One end of a safety cable has to be fixed to a door frame without drilling. This part is the base: adhesive on its back, an ABS cover closed permanently on its front. The cover holds the cable's end.

From the centre of the front face:

- The cover's foot is an oval, 19 mm along x and 30 mm along y, with sides leaning in by 5°. It has a gate stub under the foot's wall at the +x end, between x +7.3 and +9.5.
- The cable is 4 mm thick and leaves towards −x, its axis 3 mm above the face. It swings about in use and must not chafe.

The cable pulls with up to 200 N, mostly along the frame, and the cover passes that on to you. Plan for at least 30 cm² of adhesive on a flat area of 65 × 75 mm. Rooms are between 0 and 50 °C. We make 200,000 a year.

Moulded ABS suits the permanent joint, because it welds to the ABS cover. The plate is 54.5 × 65.5 × 2.5 mm with 8.5 mm corners. Its flat back of about 35 cm² leaves room for 30 cm² of adhesive, and 200 N along the frame is then under 0.07 MPa.

An oval rim, 2.5 mm high, surrounds the cover's foot with 0.15 mm of play. It centres the cover for welding, and the side towards the cable backs it when the cable pulls.

The cable crosses that rim, so the rim has a round notch, 5.4 mm across and centred on the cable. This leaves 0.7 mm between cable and rim, and the notch's outer edges are rounded by 0.8 mm to spare the jacket.

Inside the rim at +x, a well 0.9 mm deep takes the cover's gate stub, which would otherwise keep the foot off the plate.

The model, in CadQuery:

```python
"""Anchor plate."""

import cadquery as cq
from math import radians, sin

PLATE_W, PLATE_L, PLATE_T, PLATE_R, PLATE_EDGE = 54.5, 65.5, 2.5, 8.5, 1.2
RIM_H = 2.5
RIM_EDGE = 1.2
RIM_FOOT = 0.5
DRAFT = 1
CORE_DRAFT = 0.6
WELL_W = 3.5
WELL_DEPTH = 0.9
NEST = 0.15
CAP_W = 19
CAP_L = 30
CAP_H = 9
OVAL_RIM_T, NOTCH_D, NOTCH_EDGE = 2.2, 5.4, 0.8
STOP_D = 6
CABLE_Z = STOP_D / 2


def oval(grow, height, draft):
    """A drafted oval, grown from the foot of the anchor cap."""
    top = grow - height * sin(radians(draft))
    return (
        cq.Workplane("XY")
        .ellipse(CAP_W / 2 + grow, CAP_L / 2 + grow)
        .workplane(offset=height)
        .ellipse(CAP_W / 2 + top, CAP_L / 2 + top)
        .loft()
    )


def rimmed_plate(rim):
    outline = cq.Sketch().rect(PLATE_W, PLATE_L).vertices().fillet(PLATE_R).reset()
    foot = cq.selectors.BoxSelector(
        (-PLATE_W / 2 + 6, -PLATE_L / 2 + 6, -0.1),
        (PLATE_W / 2 - 6, PLATE_L / 2 - 6, 0.1),
        boundingbox=True,
    )
    return (
        cq.Workplane("XY", origin=(0, 0, -PLATE_T))
        .placeSketch(outline)
        .extrude(PLATE_T, taper=DRAFT)
        .edges(">Z")
        .fillet(PLATE_EDGE)
        .union(rim)
        .edges(">Z")
        .fillet(RIM_EDGE)
        .edges(foot)
        .fillet(RIM_FOOT)
    )


plate = rimmed_plate(oval(OVAL_RIM_T, RIM_H, DRAFT)).cut(oval(NEST, CAP_H, -CORE_DRAFT))

# notch for the cable
notch = cq.Workplane("YZ").center(0, CABLE_Z).circle(NOTCH_D / 2).extrude(-CAP_W)
plate = plate.cut(notch)
plate = (
    plate.edges()
    .filter(lambda edge: edge.Center().z > RIM_H / 2 and edge.Center().x < -CAP_W / 2 - 2 * NEST)
    .fillet(NOTCH_EDGE)
)

well = (
    cq.Workplane("XY")
    .ellipse(CAP_W / 2 + NEST, CAP_L / 2 + NEST)
    .extrude(-WELL_DEPTH)
    .intersect(
        cq.Workplane("XY")
        .center((CAP_W - WELL_W) / 2 + 2 * NEST, 0)
        .rect(WELL_W, WELL_W)
        .extrude(-WELL_DEPTH)
    )
)

result = plate.cut(well)
```
